Please design one of the two crossing levers of long-reach bent pliers: jaw, hub and handle in one. The datum is the pivot axis, where it crosses the joint plane.

- The other lever's hub lies below that plane: 18 mm round, 17 over its flats, 4.5 thick. It swings through 65 degrees.
- A rivet fixed in it rises through yours: journal 8.45 mm across and 3.05 long, then a head 10.3 across and 1.45 thick, which must end flush.
- The opposite jaw's centre line runs 56 mm forward, turns down 42 degrees on a 15 mm radius, and ends at 84 mm along the line. The tips must touch first.
- A soft grip up to 2.6 mm thick covers the handle from 158 to 319 mm behind the pivot.

A hand presses inward with 100 N at 244 mm. The two grips may not touch. Oily garage use; 20,000 a year.

The hand's 100 N becomes 100 × 244 / 78.7 = 310 N at the tip, so the lever is drop-forged in 42CrMo4 and hardened.

The hub is 9 mm thick, with its lower half cut away for the other hub. The recess has a 9.25 mm radius, which leaves 0.25 mm of room, and its end walls stop the swing at 65 degrees.

An 8.5 mm bore gives the journal 0.05 mm of play. The head's seat is 10.5 mm across and 1.5 deep, which leaves 3.0 mm of metal under the head and 0.05 mm of float. Bore, seat and lap are ground after hardening.

The gripping face stands back 0.3 mm at the pivot, so the tips touch first. The nose is milled from the pivot, down to 2.8 mm thick at the tip, and vee grooves at 0.8 mm pitch keep work from slipping.

The shank is about 8 mm square for stiffness, and the handle bows outward to keep the grips apart as it flexes.

The model, in CadQuery:

```python
"""Upper half. It turns on the rivet's journal, under the sunk head."""

import cadquery as cq
from math import cos, pi, radians, sin, tan

THICK, HUB_D, HUB_W = 9, 18, 17  # a round hub with two flat sides
LAP_PLAY = 0.25  # between a hub and the wall of the other half's recess
NECK_END, NECK_IN = -20, 0.5  # where the shank begins; the neck's inner face
OPEN_MAX = 65  # lands at the ends of the recess walls meet the other half's sides
HEAD_SEAT = 10.5
SEAT_DEPTH = 1.5
BORE = 8.5
BEND_AT, BEND_R, BEND, JAW_L = 56, 15, 42, 84  # the bend is forged in, left and right, not bent on the riveted pair
NOSE_L, NOSE_ROOT, NOSE_TIP = 17, 6, 2.8  # the nose is milled to these thicknesses from the pivot, so that the two tips lie level
SIDE_FROM, SIDE_R = 6, 435  # the flat side of the jaw sweeps in toward the tip
TEETH_FROM, TOOTH_PITCH, TOOTH_DEPTH = 41, 0.8, 0.3
GROOVES = [TEETH_FROM + (i + 0.5) * TOOTH_PITCH for i in range(int((JAW_L - TEETH_FROM) / TOOTH_PITCH))]
ROOT_GAP = 0.3  # each gripping face stands back at its root, so that the tips meet first
DRAFT, JAW_DRAFT = 5, 11  # more on the jaw, whose nose slopes in the die
STOCK, RIM_STOCK, FACE_STOCK = 1.2, 1.6, 2  # on the hub's faces, round the hub, on the gripping face
HUB_EDGE, JAW_EDGE = 1.5, 0.8  # corners that are milled away
JAW = [  # place, width, thickness, radius of the back: five rows to the bend, three round it, and the tip
    (0, 10.1, 11, 1), (14, 10, 10.9, 1.7), (28, 9, 10.1, 3), (42, 7.4, 8.8, 4.2), (BEND_AT, 5.8, 7.2, 4),
    (61.5, 5.2, 6.5, 3.6), (JAW_L - NOSE_L, 4.5, 5.7, 3.1), (JAW_L, 2.6, 4.8, 2.8)]
# Neck, shank and handle: x, y of the middle, width and thickness
BACK_R, INNER_R = 3, 1.3  # their corners
NECK = [(0, 4.4, 9.8, 10.6), (-10.5, 5.3, 12.4, 12), (-13, 4.6, 9.4, 10.1),
        (-15, 4.2, 7.8, 9.1), (-17.5, 4.2, 7.6, 8.9), (NECK_END, 4.4, 7.6, 8.7)]
SHANK = (-40, 6, 8.4, 8.3)
COLLAR = (-158, 14.4, 8, 7.8)
LIP = (-181, 15.9, 8, 7.5)
WAVE = [(-240, 20.2, 8, 7.2), (-258, 22, 8, 7.4), (-276, 24.3, 8, 7.8),
        (-294, 25.4, 7.4, 8.4), (-312, 25, 6, 8.2)]
END_ROUND, END_SLOPE = 5, 0.08  # the handle's rounded end, and how it turns inward
DOWN = -1  # the way the nose is bent


def section(inner, outer, h, draft, back_r, inner_r):
    """A forged section from inner to outer, drafted both ways from the parting, with rounded corners."""
    slope = radians(draft)
    lean = h / 2 * tan(slope)
    # from each corner to the ends of its rounding
    back, front = (r * tan((pi / 2 - slope) / 2) for r in (back_r, inner_r))
    back_x, back_y = outer - lean + back * sin(slope), h / 2 - back * cos(slope)
    front_x, front_y = inner + lean - front * sin(slope), h / 2 - front * cos(slope)
    return (
        cq.Workplane("XY")
        .moveTo(back_x, -back_y)
        .lineTo(outer, 0)
        .lineTo(back_x, back_y)
        .tangentArcPoint((outer - lean - back, h / 2), relative=False)
        .lineTo(inner + lean + front, h / 2)
        .tangentArcPoint((front_x, front_y), relative=False)
        .lineTo(inner, 0)
        .lineTo(front_x, -front_y)
        .tangentArcPoint((inner + lean + front, -h / 2), relative=False)
        .lineTo(outer - lean - back, -h / 2)
        .tangentArcPoint((back_x, -back_y), relative=False)
        .close()
        .val()
    )


def shank_section(x, y, w, h, size=1):
    """Across the shank at x; size shrinks it at the rounded end."""
    a, h, back_r, inner_r = (size * v for v in (w / 2, h, BACK_R, INNER_R))
    plane = cq.Plane(origin=(x, 0, 0), xDir=(0, 1, 0), normal=(1, 0, 0))
    return section(y - a, y + a, h, DRAFT, back_r, inner_r).moved(plane.location)


def station(s):
    """The plane across the jaw at s; its x points from the gripping face to the back."""
    turn = min(max(s - BEND_AT, 0) / BEND_R, radians(BEND))
    along = cq.Vector(cos(turn), 0, DOWN * sin(turn))
    on_arc = cq.Vector(BEND_AT + BEND_R * sin(turn), 0, DOWN * BEND_R * (1 - cos(turn)))
    return cq.Plane(origin=on_arc + along * (s - BEND_AT - BEND_R * turn), xDir=(0, -1, 0), normal=along)


def face_y(x):
    """Where the gripping face lies at x: on the middle line at the tip, behind it at the root."""
    return ROOT_GAP * (x / station(JAW_L).origin.x - 1)


def jaw_section(s, w, h, r):
    return section(-FACE_STOCK, w, h, JAW_DRAFT, r, JAW_EDGE).moved(station(s).location)


def handle():
    """The steel handle."""
    x, y, w, h = WAVE[-1]
    end = [(END_ROUND * sin(radians(a)), cos(radians(a))) for a in (0, 22, 44, 64, 82)]
    root = cq.Solid.makeLoft([shank_section(*row) for row in (COLLAR, LIP, WAVE[0])], True)
    wave = cq.Solid.makeLoft([shank_section(*row) for row in WAVE])
    tail = cq.Solid.makeLoft([shank_section(x - d, y - d * END_SLOPE, w, h, size) for d, size in end])
    return cq.Workplane(obj=root).union(wave).union(tail)


def forging():
    """Hub, bent jaw, neck, shank and handle in one."""
    hub = (
        cq.Workplane("XY")
        .circle(HUB_D / 2 + RIM_STOCK)
        .extrude(THICK / 2 + STOCK, taper=DRAFT)
        .faces(">Z")
        .edges()
        .fillet(HUB_EDGE)
    )
    blank = hub.union(hub.rotate((0, 0, 0), (1, 0, 0), 180))
    for rows in (JAW[:5], JAW[4:7], JAW[6:]):
        blank = blank.union(cq.Solid.makeLoft([jaw_section(*row) for row in rows]))
    for rows in (NECK[:2], NECK[1:]):
        blank = blank.union(cq.Solid.makeLoft([shank_section(*row) for row in rows]))
    shank = cq.Solid.makeLoft([shank_section(*row) for row in (NECK[-1], SHANK, COLLAR)], True)
    return blank.union(shank).union(handle())


def half():
    """The forging with its flats, lap and teeth."""
    # flat faces of hub and jaw root
    flats = (
        cq.Workplane("XY")
        .pushPoints([(NECK_END, 0, THICK / 2 + STOCK), (NECK_END, 0, -THICK / 2 - STOCK)])
        .box(TEETH_FROM + 5 - NECK_END, 2 * HUB_W, 2 * STOCK, centered=(False, True, True))
    )
    body = forging().cut(flats)

    # outline of the head, with the gripping face; a cutter leaves R0.8 beside the hub
    plan = cq.Workplane("XY", origin=(0, 0, -JAW_L))
    hub = (
        plan.circle(HUB_D / 2).extrude(2 * JAW_L)
        .intersect(plan.rect(2 * HUB_D, HUB_W).extrude(2 * JAW_L))
    )
    sweep = (JAW_L - SIDE_FROM) / SIDE_R
    jaw = (
        plan.moveTo(0, face_y(0))
        .lineTo(0, -HUB_W / 2)
        .lineTo(SIDE_FROM, -HUB_W / 2)
        .tangentArcPoint((SIDE_R * sin(sweep), SIDE_R * (1 - cos(sweep))))
        .lineTo(JAW_L, face_y(JAW_L))
        .close()
        .extrude(2 * JAW_L)
    )
    neck = (
        plan.moveTo(NECK_END / 2, (HUB_W / 2 + NECK_IN) / 2)
        .rect(-NECK_END, HUB_W / 2 - NECK_IN)
        .extrude(2 * JAW_L)
    )
    waste = (
        plan.moveTo((JAW_L + NECK_END) / 2, 0)
        .rect(JAW_L - NECK_END, 2 * HUB_W)
        .extrude(2 * JAW_L)
        .cut(hub)
        .cut(jaw)
        .cut(neck)
    )
    body = body.cut(waste)

    # flanks of the nose
    tip = station(JAW_L)
    for side in (-1, 1):
        flank = (
            cq.Workplane(cq.Plane(origin=tip.origin, xDir=tip.yDir, normal=tip.xDir))
            .workplane(offset=-HUB_W)
            .polyline([(side * NOSE_TIP / 2, 0), (side * NOSE_ROOT / 2, -NOSE_L), (side * NOSE_ROOT / 2, 0)])
            .close()
            .extrude(2 * HUB_W)
        )
        body = body.cut(flank)

    # lap: room for the other hub, and for its sides when wide open
    lap = (
        cq.Workplane("XY")
        .rect(2 * HUB_W, HUB_W)
        .extrude(-THICK)
        .rotate((0, 0, 0), (0, 0, 1), OPEN_MAX)
        .union(cq.Workplane("XY").circle(HUB_D / 2 + LAP_PLAY).extrude(-THICK))
    )
    body = body.cut(lap)

    # vee grooves square to the centre line
    vee = (
        cq.Workplane("XY", origin=(0, 0, -THICK))
        .polyline([(TOOTH_DEPTH, 0), (-0.05, TOOTH_DEPTH + 0.05), (-0.05, -TOOTH_DEPTH - 0.05)])
        .close()
        .extrude(2 * THICK)
        .val()
    )
    grooves = []
    for p in (station(s) for s in GROOVES):
        origin = p.origin + cq.Vector(0, face_y(p.origin.x), 0)
        grooves.append(vee.moved(cq.Plane(origin=origin, xDir=p.xDir, normal=p.yDir).location))
    return body.cut(cq.Workplane("XY").newObject(grooves))


result = (
    half()
    .copyWorkplane(cq.Workplane("XY", origin=(0, 0, THICK / 2)))
    .pushPoints([(0, 0)])
    .cboreHole(BORE, HEAD_SEAT, SEAT_DEPTH)
)
```
